This part carries a servo motor on its machine and holds the front bearing, shaft seal and brake. Stations run rearward from the mounting face; angles are seen from behind, counterclockwise from the right.

- Machine: 174 mm square flange, pilot 114.3 × 3.2 forward, four M12 on Ø200 at 45°.
- Bearing 40 × 80 × 18 from station 11, fitted from behind. A plate with four M4 on Ø88 at 45° clamps it.
- Seal Ø90 × 8 from −3.2. A press sleeve must reach the bearing's inner ring from the front.
- Brake: Ø149, bore 98.2, seated at 14, four M5 on Ø139 from 78.75°.
- Next bracket: face at 54, bore Ø160, four M6 × 60 on Ø180 from 60.7°.
- Receptacle on top: 25 mm square, holes 18.4 apart, at station 37, seat 94 above the axis, with two leads to the brake.
- One M8 eye bolt.
- 2660 N across and 600 N along at the bearing, preload included; 64 N m.
- Coolant splash; 4,000 a year.

Everything here must run true to one axis, so flange, bearing seat and brake room are one casting. Grey iron grows much as the bearing does, which keeps the 80 mm seat's fit when warm. Sand casting suits 4,000 a year and asks for 3° of draft on the outer walls, about 2° in the cored brake room, and 2 mm of stock on machined faces. The receptacle's pad, as cast, stands 9 mm proud of the flange and would lock the pattern in the sand, so a loose piece with 2° of draft forms it.

The brake surrounds the bearing, so the seat stands in a boss of Ø98 with 9 mm walls, inside a room of Ø153. The boss ends at 28.8, 0.2 mm short of the bearing's back, so the plate pinches the ring and not the boss. In front, a Ø72 opening leaves the outer ring a shoulder and lets the press sleeve through.

The flange is 11 mm thick, spot-faced to 9.5 for the M12 washers. A 4 mm spigot centres the next bracket. Under the receptacle a 14 mm deep well stows the leads' slack, and a 6 mm hole takes them on to the brake. The eye bolt's thread stands square to the drafted face, so its collar bears all round.

The part in CadQuery (millimetres):

```python
"""Brake housing."""

import math
import cadquery as cq

FLANGE = 174
FLANGE_CLIP_D = 230
FLANGE_T, FLANGE_BACK_R = 11, 3
FLANGE_EDGE, FLANGE_EDGE_ANGLE = 2, 35  # the cast edge falls away toward the face
PILOT_D, PILOT_H, PILOT_CHAMFER = 114.3, 3.2, 0.8
MOUNT_PCD, MOUNT_D = 200, 13.5  # for M12
MOUNT_SPOT_D, MOUNT_SPOT_Z = 21, 9.5  # for washers ISO 7092
SPOT_EDGE_R = 1  # rounds the spot faces' rims, where a hand holds the flange
GATE_W, GATE_H = 44, 7  # the gate, milled flush with the flange's lower edge
FACE_SCREW_PCD, FACE_SCREW_ANGLE = 180, 60.7
HOUSING_L, HOUSING_DRAFT, HOUSING_EAR, ROOT_BLEND = 54, 3, 53.5, 2
HOUSING_BORE, HOUSING_FLOOR = 153, 14
SPIGOT_D, SPIGOT_L = 160, 4
FRONT_BOSS_D = 98
SEAL_D, SEAL_W = 90, 8
PAD, PAD_Z, PAD_TOP, PAD_EDGE = 26, 37, 94, 0.3
WELL_DEPTH, LEAD_HOLE_D = 14, 6  # the well under the receptacle keeps the leads' slack from the brake
LIFT_X, LIFT_Z, LIFT_R, LIFT_MOUTH_D = 51, 20, 9.5, 9
LIFT_DEPTH = 14.5
SAND_STOCK = 2
LEAD_IN, SMALL_LEAD_IN = 0.5, 0.3
SPIGOT_PLAY = 0.09
PITCH = {2: 0.4, 3: 0.5, 4: 0.7, 5: 0.8, 6: 1, 8: 1.25}
CLEARANCE = {3: 3.4, 4: 4.5, 5: 5.5, 6: 6.6, 8: 9}
COUNTERBORE_D, FACE_SCREW_SINK = 11, 6.5
DRILL_POINT = 140
FRONT_BEARING, FRONT_BEARING_Z, FRONT_SHOULDER_D = (40, 80, 18), 11, 72  # 6208
KEEPER_PCD = 88
KEEPER_PINCH = 0.2
KEEPER_DEPTH = 10.5
KEEPER_Z = FRONT_BEARING_Z + FRONT_BEARING[2]
BRAKE_PCD = 139
BODY_SCREW_ANGLE = 78.75
BODY_SCREW_DEPTH = 9.3
SIGNAL_HOLES = 18.4
SIGNAL_PINS = 3.4
SIGNAL_HOLE_D = 12.5
RECEPTACLE_DEPTH = 6.5


def tan(degrees):
    return math.tan(math.radians(degrees))


def polar(radius, degrees):
    return radius * math.cos(math.radians(degrees)), radius * math.sin(math.radians(degrees))


def turn(point, degrees):
    c, s = polar(1, degrees)
    return point[0] * c - point[1] * s, point[0] * s + point[1] * c


def bolt_circle(diameter, count, start=0):
    return [polar(diameter / 2, start + 360 * k / count) for k in range(count)]


def level(z):
    """A workplane across the axis, whose normal points to the rear."""
    return cq.Workplane("XY", origin=(0, 0, z))


def facing_up(x, y, z):
    """A workplane on top of the motor, whose normal points up."""
    return cq.Workplane(cq.Plane(origin=(x, y, z), xDir=(1, 0, 0), normal=(0, 1, 0)))


def facing_front(z):
    """A workplane across the axis, whose normal points to the shaft's tip."""
    return cq.Workplane(cq.Plane(origin=(0, 0, z), xDir=(1, 0, 0), normal=(0, 0, -1)))


def rounded_polygon(corners):
    """A sketch through (x, y) or (x, y, radius) corners, counterclockwise."""
    points = [c[:2] for c in corners]
    outline = cq.Sketch().polygon([*points, points[0]])
    for x, y, radius in (c for c in corners if len(c) == 3):
        outline = outline.vertices(cq.selectors.NearestToPointSelector((x, y, 0))).fillet(radius).reset()
    return outline


def revolved(profile):
    """A solid of revolution through corners (r, z) or (r, z, fillet)."""
    return cq.Workplane("XZ").placeSketch(rounded_polygon(profile)).revolve(360, (0, 0, 0), (0, 1, 0))


def eared_octagon(half, ear, radius, ear_radius, inner_radius=3):
    """The octagon with one ear beside every second flat, for the face screws."""
    corner = half * tan(22.5)
    quarter = [((half, corner), radius), ((ear, half + corner - ear), inner_radius), ((ear, half), ear_radius)]
    return rounded_polygon([(*turn(p, 90 * k), r) for k in range(4) for p, r in quarter])


def drill_point(d):
    return d / 2 / tan(DRILL_POINT / 2)


def tap_drill(d):
    return round(d - PITCH[d] + 0.01, 1)


def drilled_depth(d, depth):
    """Depth of the full core hole under a thread."""
    return depth + 1.6 * PITCH[d]


def tapped_hole(d, depth):
    """A blind tapped hole from z = 0 down."""
    core, deep = tap_drill(d), drilled_depth(d, depth)
    return revolved([(0, 1), (d / 2, 1), (d / 2, -depth), (core / 2, -depth), (core / 2, -deep), (0, -deep - drill_point(core))])


def eye_hole():
    """The thread for an eye bolt, with its chamfer, from z = 0 down."""
    mouth = revolved([(0, 1), (LIFT_MOUTH_D / 2 + 1, 1), (0, -LIFT_MOUTH_D / 2)])
    return tapped_hole(8, LIFT_DEPTH).union(mouth)


def cut_at(body, places, tool):
    """Cuts the tool from the body at each point of a workplane."""
    shape = tool.val()
    return body.cut(places.eachpoint(lambda loc: shape.moved(loc), True))


MOUNT_HOLES = bolt_circle(MOUNT_PCD, 4, 45)
FACE_SCREWS = bolt_circle(FACE_SCREW_PCD, 4, FACE_SCREW_ANGLE)
KEEPER_SCREWS = bolt_circle(KEEPER_PCD, 4, 45)
BODY_SCREWS = bolt_circle(BRAKE_PCD, 4, BODY_SCREW_ANGLE)
FRONT_LIFT_TOP = FLANGE / 2 - (LIFT_Z - FLANGE_EDGE) * tan(HOUSING_DRAFT)
FRONT_EYE = cq.Plane(origin=(-LIFT_X, FRONT_LIFT_TOP, LIFT_Z), xDir=(1, 0, 0), normal=(0, 1, tan(HOUSING_DRAFT)))
BRAKE_LEAD_Z = PAD_Z - SIGNAL_PINS / 2


def housing_body():
    """The casting without the connector pad."""
    seal_z, boss_z, top = SEAL_W - PILOT_H, KEEPER_Z + SAND_STOCK, HOUSING_L + SPIGOT_L + SAND_STOCK
    wall, boss, front = HOUSING_BORE / 2 - SAND_STOCK, FRONT_BOSS_D / 2 + SAND_STOCK, -PILOT_H - SAND_STOCK
    floor, neck = HOUSING_FLOOR + SAND_STOCK, FRONT_SHOULDER_D / 2 - SAND_STOCK - 1
    flange = cq.Sketch().rect(FLANGE, FLANGE).circle(FLANGE_CLIP_D / 2, mode="i").vertices().fillet(6).reset()
    envelope = level(FLANGE_EDGE).rect(FLANGE, FLANGE).extrude(HOUSING_L, taper=HOUSING_DRAFT)
    lifting_boss = (
        cq.Workplane("XZ", origin=(0, FLANGE / 2, 0))
        .placeSketch(rounded_polygon([
            (-LIFT_X - LIFT_R - 0.7, FLANGE_T - 2 * FLANGE_BACK_R),
            (-30, FLANGE_T - 2 * FLANGE_BACK_R),
            (-30, LIFT_Z + LIFT_R),
            (-LIFT_X - LIFT_R + 0.3, LIFT_Z + LIFT_R, LIFT_R),
        ]))
        .extrude(30)
        .intersect(envelope)
    )

    # blends the body into the flange's back
    root_z, skirt = FLANGE_T - 0.5, 2 * FLANGE_BACK_R
    flare = skirt * tan(HOUSING_DRAFT)
    grow = ROOT_BLEND + flare
    root = (
        level(root_z)
        .placeSketch(eared_octagon(FLANGE / 2 + ROOT_BLEND, HOUSING_EAR + ROOT_BLEND, 5 + ROOT_BLEND, 7 + ROOT_BLEND))
        .extrude(2 * ROOT_BLEND, taper=40)
        .union(
            level(root_z - skirt)
            .placeSketch(eared_octagon(FLANGE / 2 + grow, HOUSING_EAR + grow, 5 + grow, 7 + grow, 3 - flare))
            .extrude(skirt, taper=HOUSING_DRAFT)
        )
        .intersect(envelope)
    )

    body = (
        level(FLANGE_EDGE)
        .placeSketch(flange)
        .extrude(FLANGE_T - FLANGE_EDGE, taper=HOUSING_DRAFT)
        .faces(">Z").edges().fillet(FLANGE_BACK_R)
    )
    flange_edge = facing_front(FLANGE_EDGE).placeSketch(flange).extrude(FLANGE_EDGE + SAND_STOCK, taper=FLANGE_EDGE_ANGLE)
    octagon = (
        level(FLANGE_EDGE)
        .placeSketch(eared_octagon(FLANGE / 2, HOUSING_EAR, 5, 7))
        .extrude(HOUSING_L + SAND_STOCK - FLANGE_EDGE, taper=HOUSING_DRAFT)
    )
    gate = cq.Workplane("XY", origin=(0, -FLANGE / 2, FLANGE_EDGE)).box(GATE_W, 3, GATE_H, centered=(True, False, False))
    pilot = revolved([(0, front), (PILOT_D / 2 + SAND_STOCK, front), (PILOT_D / 2 + 2 * SAND_STOCK + 1, -1), (0, -1)])
    spigot = revolved([(0, HOUSING_L), (SPIGOT_D / 2 + SAND_STOCK + 1, HOUSING_L), (SPIGOT_D / 2 + SAND_STOCK, top), (0, top)])
    # the room for the brake, round the bearing boss
    room = revolved([
        (0, front), (SEAL_D / 2 - SAND_STOCK, front), (SEAL_D / 2 - SAND_STOCK - 0.5, FLANGE_EDGE, 3), (neck, FLANGE_EDGE),
        (neck + 1, seal_z + 2), (FRONT_BEARING[1] / 2 - SAND_STOCK, boss_z, 2), (boss, boss_z, 2), (boss + 0.6, floor, 3),
        (wall - 1.6, floor, 3), (wall, top), (0, top),
    ])
    return (
        body.union(flange_edge)
        .union(octagon)
        .union(root)
        .union(lifting_boss)
        .union(gate)
        .union(pilot)
        .union(spigot)
        .cut(room)
    )


def housing_casting():
    pad = (
        facing_up(0, FLANGE / 2 - 5, PAD_Z)
        .placeSketch(cq.Sketch().rect(PAD + 0.6, PAD + 0.6).vertices().fillet(3.5).reset())
        .extrude(PAD_TOP + SAND_STOCK - FLANGE / 2 + 5, taper=2)
    )

    def at_foot(edge):
        c = edge.Center()
        return abs(c.x) < PAD / 2 + 1 and abs(c.z - PAD_Z) < PAD / 2 + 1 and 83 < c.y < FLANGE / 2

    return housing_body().union(pad).edges().filter(at_foot).fillet(2)


def housing_rear_profile():
    """Spigot and rear face, from the bore outward."""
    r, top = (SPIGOT_D - SPIGOT_PLAY) / 2, HOUSING_L + SPIGOT_L
    return [(r - LEAD_IN, top), (r, top - LEAD_IN), (r, HOUSING_L)]


def housing_bearing_profile():
    r, top = FRONT_BEARING[1] / 2, KEEPER_Z - KEEPER_PINCH
    return [(r + LEAD_IN, top), (r, top - LEAD_IN), (r, FRONT_BEARING_Z), (FRONT_SHOULDER_D / 2, FRONT_BEARING_Z)]


def housing_pilot_profile():
    return [(PILOT_D / 2 - PILOT_CHAMFER, -PILOT_H), (PILOT_D / 2, PILOT_CHAMFER - PILOT_H), (PILOT_D / 2, 0)]


def housing_seal_profile():
    return [(SEAL_D / 2 + 0.4, -PILOT_H), (SEAL_D / 2, 1 - PILOT_H), (SEAL_D / 2, SEAL_W - PILOT_H), (FRONT_SHOULDER_D / 2, SEAL_W - PILOT_H)]


def spot_face():
    """The washer's seat behind a mounting hole, with its rounded rim and the room above it."""
    r, rim, hole = MOUNT_SPOT_D / 2, MOUNT_SPOT_D / 2 + SPOT_EDGE_R, MOUNT_D / 2
    dx, dz = polar(SPOT_EDGE_R, 135)
    return (
        cq.Workplane("XZ")
        .moveTo(rim, FLANGE_T)
        .lineTo(rim, HOUSING_L)
        .lineTo(0, HOUSING_L)
        .lineTo(0, MOUNT_SPOT_Z - hole - SMALL_LEAD_IN)
        .lineTo(hole + SMALL_LEAD_IN, MOUNT_SPOT_Z)
        .lineTo(r, MOUNT_SPOT_Z)
        .lineTo(r, FLANGE_T - SPOT_EDGE_R)
        .threePointArc((rim + dx, FLANGE_T - SPOT_EDGE_R + dz), (rim, FLANGE_T))
        .close()
        .revolve(360, (0, 0, 0), (0, 1, 0))
    )


far, top, boss_top = FLANGE, HOUSING_L + SPIGOT_L, KEEPER_Z - KEEPER_PINCH
housing = housing_casting().cut(revolved([
    (0, -10), (far, -10), (far, 0), *housing_pilot_profile()[::-1], *housing_seal_profile(), *housing_bearing_profile()[::-1],
    (FRONT_BOSS_D / 2, boss_top), (FRONT_BOSS_D / 2, HOUSING_FLOOR), (HOUSING_BORE / 2, HOUSING_FLOOR), (HOUSING_BORE / 2, top),
    *housing_rear_profile(), (far, HOUSING_L), (far, top + 10), (0, top + 10),
]))

housing = (
    housing.copyWorkplane(facing_front(0))
    .pushPoints(MOUNT_HOLES)
    .cskHole(MOUNT_D, MOUNT_D + 2 * LEAD_IN, 90, FLANGE_T + 1)
)
housing = cut_at(housing, level(0).pushPoints(MOUNT_HOLES), spot_face())

face_screws = [(x, -y) for x, y in FACE_SCREWS]  # seen from the front
housing = (
    housing.copyWorkplane(facing_front(0))
    .pushPoints(face_screws)
    .cboreHole(CLEARANCE[6], COUNTERBORE_D, FACE_SCREW_SINK, top)
    .copyWorkplane(facing_front(0))
    .pushPoints(face_screws)
    .cskHole(COUNTERBORE_D, COUNTERBORE_D + 2 * SMALL_LEAD_IN, 90, 1)
)

housing = cut_at(housing, level(boss_top).pushPoints(KEEPER_SCREWS), tapped_hole(4, KEEPER_DEPTH))
housing = cut_at(housing, level(HOUSING_FLOOR).pushPoints(BODY_SCREWS), tapped_hole(5, BODY_SCREW_DEPTH))

pad_top = facing_up(0, PAD_TOP, PAD_Z)
housing = (
    housing.cut(pad_top.box(2 * PAD, 2 * PAD, 5, centered=(True, True, False)))
    .faces(">Y").edges().chamfer(PAD_EDGE)
    .copyWorkplane(facing_up(0, PAD_TOP, PAD_Z))
    .pushPoints([(0, 0)])
    .hole(SIGNAL_HOLE_D, WELL_DEPTH)
)
housing = cut_at(
    housing,
    facing_up(0, PAD_TOP, PAD_Z).rarray(SIGNAL_HOLES, SIGNAL_HOLES, 2, 2),
    tapped_hole(3, RECEPTACLE_DEPTH),
)
housing = (
    housing.copyWorkplane(facing_up(0, PAD_TOP, BRAKE_LEAD_Z))
    .pushPoints([(0, 0)])
    .hole(LEAD_HOLE_D, PAD_TOP - HOUSING_BORE / 2 + 2)
)
housing = cut_at(housing, cq.Workplane(FRONT_EYE).pushPoints([(0, 0)]), eye_hole())

result = housing
```
